The moving contact of a 400 A, off-load disconnector swings 51° between a hinge and a jaw. Datum: the hinge axis, x toward the jaw with the switch closed, y toward the front.
- Hinge: two copper cheeks, 4 mm apart, from x -12 to 12, pressed on the blade by springs with 460 N. The pivot is a steel bush of 8 mm.
- Jaw: two sprung leaves, 4 mm apart, from x 64 to 92. The blade enters them moving toward -y.
- Crossbar: a steel lug on one face, held by two 4 mm rivets at x 28.5 and 39.5, y 4. The crossbar's axis is at x 34, y 31.
- If the blade sticks in its jaw, the crossbar turns it with up to 50 Nm.
- A fuse's tip lies at x -18.5, from y -8 to 17; the blade must never touch it.
- Make 9,000 a year.

Copper strip of 4 mm fits both the cheeks and the jaw, so the width sets the section. At 30 mm, less the bevels, it is 117 mm², or 3.4 A/mm². Beside a rivet hole 100 mm² remains, 4.0 A/mm² over a few millimetres. The blade is blanked, ground on its entering edge and tinned.

Bevels 3 mm wide and 1 mm deep on both faces thin that edge to 2 mm, so it finds the 4 mm jaw and spreads the leaves gradually. The blade ends at x 90 and lies 26 mm deep along the jaw.

The heel decides whether the fuse is safe. A square corner 12 mm behind the axis and 15 mm above it would swing out to 19.2 mm and strike the fuse at 18.5 mm. I round it enough to stay clear through the whole swing.

A stuck blade is bent edgewise by 50 × 38.5 / 78 = 25 Nm, about 45 MPa at the outer rivet hole.

CAD program (OpenSCAD, mm):

```openscad
// Blade.

$fn = 96;

RIVET_HOLE = 4.2;
POST_Y = 15;
BLADE_T = 4;
CHEEK_FROM = 15;
CHEEK_TO = 39;
HINGE = [POST_Y + (CHEEK_FROM + CHEEK_TO) / 2, 109];
BAR = [76, 140];
BLADE_W = 30;
BLADE_L = 90;
BLADE_HEEL = 12;
HEEL_RADII = [18, 11];
HINGE_HOLE = 8.2;
BEVEL_W = 3;
BEVEL_T = 1;
LUG_RIVET_DROP = 27;
LUG_RIVET_PITCH = 11;

CORNER_R = 3;
h = BLADE_W / 2;
eps = 0.01;

// quarter disc that rounds the corner at [x, y]
module corner(x, y, r) {
    translate([x - sign(x) * r, y - sign(y) * r])
        intersection() {
            circle(r);
            translate([sign(x) * r / 2, sign(y) * r / 2]) square(r, center = true);
        }
}

module outline() {
    // HEEL_RADII[1] rounds the heel: it swings out to x -14.7, past the cheeks but clear of the fuse;
    // HEEL_RADII[0] rounds the front corner at the jaw end
    hull() {
        corner(-BLADE_HEEL, -h, CORNER_R);
        corner(BLADE_L, -h, CORNER_R);
        corner(BLADE_L, h, HEEL_RADII[0]);
        corner(-BLADE_HEEL, h, HEEL_RADII[1]);
    }
}

module bevel() {
    // the slope runs on a little past both faces
    polygon([
        [-h - eps * BEVEL_W, -eps * BEVEL_T],
        [-h + (1 + eps) * BEVEL_W, -eps * BEVEL_T],
        [-h - eps * BEVEL_W, (1 + eps) * BEVEL_T]
    ]);
}

module blade() {
    difference() {
        linear_extrude(BLADE_T)
            difference() {
                outline();
                circle(d = HINGE_HOLE);
                translate(BAR - HINGE - [0, LUG_RIVET_DROP])
                    for (side = [-1, 1])
                        translate([side * LUG_RIVET_PITCH / 2, 0])
                            circle(d = RIVET_HOLE);
            }
        // bevels of the entering edge
        rotate([90, 0, 90])
            linear_extrude(2 * BLADE_L + 2 * eps, center = true) {
                bevel();
                translate([0, BLADE_T]) mirror([0, 1]) bevel();
            }
    }
}

blade();
```
